Every drive carries its identification on the lid, a bare stainless steel sheet with a flat area of 66 x 85 mm between the side bends and the screw seats. The lid's face is 14.65 mm above the drive's mounting face, and the tray allows 15.0 mm in all. The lid runs warm, perhaps 75 °C, for five years in moving air, and the drive slides in and out of its bay. We'll use 300,000 a year, applied after the lid is screwed down.

Only 0.35 mm of height is left above the lid, and part of that belongs to the lid's own scatter. A film 0.1 mm thick brings the drive to 14.75 mm and leaves 0.25 mm.

I choose self-adhesive polyester, which keeps its size at 75 °C where paper would age and scuff. It is die cut on its liner, ready to peel and place.

The outline is a plain 60 x 78 mm rectangle. Centred on the flat, it leaves 3 mm at each side and 3.5 mm at each end, so a slightly crooked label still stays off the bends and the slits round the screw seats. Corners of 2 mm radius are harder to catch and peel than square ones when the drive slides past its neighbours.

CAD program (OpenSCAD, mm):

```openscad
// Label, centred on the origin; z = 0 is its adhesive side, on the lid 14.65 mm above the drive's mounting face.

$fn = 96;

size = [60, 78];
radius = 2;
thickness = 0.1;

linear_extrude(thickness)
    offset(r = radius)
        square([size.x - 2 * radius, size.y - 2 * radius], center = true);
```
